Six of these are needed a year, two for each machine. Each ties together the two cheeks of a neck that joins a tool head to its boom. Positions are from the head's pivot axis, ahead and below.

- Cheeks: 6061 plate, inner faces 80 mm apart. Their lower edge is 70 mm below the pivot at 110 mm ahead, and 105 mm below at the head plate.
- The back of the head plate, also 6061, is 427 mm ahead.
- A tilt cylinder moves between the cheeks, and never dips below the pivot's level.
- Boom plates of 33 mm radius turn about the pivot. Two 10 mm hoses must drop down just ahead of them and run on beneath this part.
- A 14 mm cable stays above it, and leaves through a window in a cheek, 18 mm above to 32 mm below the pivot's level.
- Side force at the head: about 1 kN when the boom swings.
- Every gram hangs at a boom's end.

With 1 kN sideways, the cheeks should act as the flanges of one beam, and this part as its web. A flat strip 80 mm wide and 6 mm thick has 480 mm² and sees 2 MPa of shear. That suits welded 6061, which is soft beside its seams.

The same alloy as the cheeks and head plate lets all three be welded together. At 317 x 80 x 6 mm it weighs 0.41 kg; steel would be 1.2 kg.

Along the neck it runs from the head plate back to 110 mm ahead of the pivot. That leaves 77 mm in front of the boom's plates, where the hoses drop through. It lies 49 to 55 mm below the pivot, which keeps it under the cable's window, clear of the cylinder and inside the cheeks' lower edges. The outline is a laser-cut rectangle without holes, since nothing has to pass through it.

The model, in OpenSCAD:

```openscad
// Neck web. X runs forward from 110 mm ahead of the head's pivot axis, Z up from 55 mm below it; Y = 0 is midway between the cheeks.

$fn = 96;

face_t = 3;
rib_t = 20;
plate_back = -face_t - rib_t;
neck_gap = 80;

neck_web = [-340, plate_back];  // rear end and front end, from the middle of the head plate's front face
length = neck_web[1] - neck_web[0];
width = neck_gap;
thickness = 6;

translate([0, -width / 2, 0])
    cube([length, width, thickness]);
```
